A hollow stem slides in a tube, and its rear end needs a guide that also keeps it from being pulled out. Positions are from the stem's tail end, towards the front.

- Stem: M12 × 0.75 outside thread from 0 to 3.5 mm, then a plain 14.96 mm diameter from 5 mm on.
- Tube: 17.23 mm bore, hard anodised and greased. The user's clamp may close it by 0.1 mm, and the guide must still run free.
- Buffer ring: 16.1 mm outside, 14.5 mm inside, rear face at 6.5 mm. It presses back with up to 400 N.
- A 9 mm spring passes through the middle.
- At the end of travel the rear face, at 0, lands on a 13.9 mm acetal flange.
- Side load from the tube: 650 N.
- It is fitted from the rear, down the tube.
- Quantity: 600 a year.

This piece is both bearing and stop, so I turn it from phosphor bronze, which runs well on greased hard anodising.

The outside is 17.10 mm. When the clamp has closed the bore to 17.13 mm, about 0.03 mm is still free. At 6.5 mm long, it spreads the side load over 17.1 × 6.5 = 111 mm², or about 6 MPa.

A thread is a poor locator. The front 1.5 mm is therefore opened to a 15 mm seat, which fits over the stem's plain diameter with 0.04 mm of play. The seat centres the nut and takes the side load, and the thread only takes the pull.

There is no room for a spanner in the tube. A slot 2 mm wide and 1.2 mm deep across the rear face takes a forked driver that straddles the hole. Running face, seat and thread are cut in one holding.

The part in CadQuery (millimetres):

```python
"""Tail nut."""

import cadquery as cq

EDGE = 0.3  # edge break and lead-in
FINE_PITCH = 0.75
PLUG_THREAD = 18
SHANK_BORE = PLUG_THREAD - FINE_PITCH
TAIL_THREAD = 12
TAIL_L = 5
TAIL_NUT_D, TAIL_NUT_L, TAIL_NUT_SEAT = SHANK_BORE - 0.15, 6.5, 15  # it runs free where the user's clamp squeezes the shank
TAIL_SLOT_W, TAIL_SLOT_DEPTH = 2, 1.2  # for a forked driver


def turned(points):
    """The half section (radius, z) of a round piece."""
    return cq.Workplane("XZ").polyline(points).close()


r, seat, thread = TAIL_NUT_D / 2, TAIL_NUT_SEAT / 2, TAIL_THREAD / 2
nut = turned([
    (thread, 0), (r - EDGE, 0), (r, EDGE), (r, TAIL_NUT_L - EDGE), (r - EDGE, TAIL_NUT_L),
    (seat + EDGE / 2, TAIL_NUT_L), (seat, TAIL_NUT_L - EDGE / 2), (seat, TAIL_L), (thread, TAIL_L),
]).revolve(360, (0, 0, 0), (0, 1, 0))
slot = cq.Workplane("XY").box(2 * TAIL_NUT_D, TAIL_SLOT_W, TAIL_SLOT_DEPTH, centered=(True, True, False))

result = nut.cut(slot)
```
